We want a hinge without play that also returns a vibrating bar. Datum is the hinge line.

Behind it is a fixed shelf, 12 mm wide, ending 4 mm from the datum and sloping 4° up to the front. In front is the bar, 8 mm wide, starting 4 mm from the datum. M4 screws clamp the part 10.5 mm behind and 8.8 mm in front. At assembly the bar must shift 1 mm forward or back.

The bar runs between level and about 4° up, 100 times a second for hours. Holding it level should take 2.5 to 4.5 N at a pin 53 mm in front. At rest, 2.8° up, it should press a contact, 43 mm in front, with about 1 N. Current up to 3 A passes through. One per machine, 400 a year.

A flat leaf does both jobs and has nothing that slides. It is laser cut from tempered spring steel strip, tumbled, and blackened except at the contact faces. It needs no forming, because the sloping shelf gives the preload.

Thickness settles the force. At 0.45 mm and a mean width of 10.6 mm, bending the 8 mm free length by 4° takes 145 N·mm, or 2.7 N at the pin. At rest 1.2° of bend remains, 44 N·mm, which gives the 1 N on the contact.

The leaf tapers from the shelf's 12 mm to the bar's 8 mm. At the bar's edge it is 9.8 mm wide, where the stress is about 440 MPa, acceptable for tempered strip in repeated bending.

The rear hole is a slot with 2 mm between its centres, for the 1 mm shift either way. The front hole is round, 4.2 mm.

CAD program (CadQuery, mm):

```python
"""Rear spring."""

from math import cos, radians, sin
import cadquery as cq

FRAME_W = 12
SHELF_SLOPE, FLEX_L = 4, 8  # the flat rear spring bends from the shelf's slope to level: 440 MPa at most, and 2.75 N at the pin
RISE = 2.8  # the bar's slope at rest, set by the contact screw
BAR_W = 8
BAR_T = 5
BAR_BACK = FLEX_L / 2
SHELF_SCREW, BAR_SCREW = -10.5, 8.8
REAR_T, REAR_ENDS = 0.45, (-17.5, 12.8)
SPRING_HOLE, SPRING_SLOT = 4.2, 2  # the slot lets the bar shift 1 mm forward or back
REAR_FREE = SHELF_SLOPE - RISE
BOW_R = FLEX_L / radians(REAR_FREE)


def bow(side, angle):
    """A point of the bend, at a distance from its middle line."""
    r = BOW_R + side
    return BAR_BACK - r * sin(radians(angle)), REAR_T / 2 - BOW_R + r * cos(radians(angle))


def rear_spring_outline():
    half = [(REAR_ENDS[0], FRAME_W / 2), (SHELF_SCREW + 4, FRAME_W / 2), (REAR_ENDS[1], BAR_W / 2)]
    return (
        cq.Workplane("XY", origin=(0, 0, -BAR_T))
        .polyline([(x, -y) for x, y in half] + half[::-1])
        .close()
        .extrude(2 * BAR_T)
        .edges("|Z")
        .edges(">>X[1]")
        .fillet(5)
        .edges("|Z")
        .edges("<X or >X")
        .fillet(1)
        .moveTo(SHELF_SCREW, 0)
        .slot2D(SPRING_SLOT + SPRING_HOLE, SPRING_HOLE)
        .moveTo(BAR_SCREW, 0)
        .circle(SPRING_HOLE / 2)
        .cutBlind(2 * BAR_T)
    )


# cut flat, and drawn as the contact screw holds it bent
spring = (
    cq.Workplane("XZ")
    .moveTo(REAR_ENDS[1], 0)
    .lineTo(BAR_BACK, 0)
    .threePointArc(bow(-REAR_T / 2, REAR_FREE / 2), bow(-REAR_T / 2, REAR_FREE))
    .polarLine(-REAR_ENDS[0], 180 + REAR_FREE)
    .polarLine(REAR_T, 90 + REAR_FREE)
    .lineTo(*bow(REAR_T / 2, REAR_FREE))
    .threePointArc(bow(REAR_T / 2, REAR_FREE / 2), (BAR_BACK, REAR_T))
    .lineTo(REAR_ENDS[1], REAR_T)
    .close()
    .extrude(FRAME_W, both=True)
    .intersect(rear_spring_outline())
)

result = spring
```
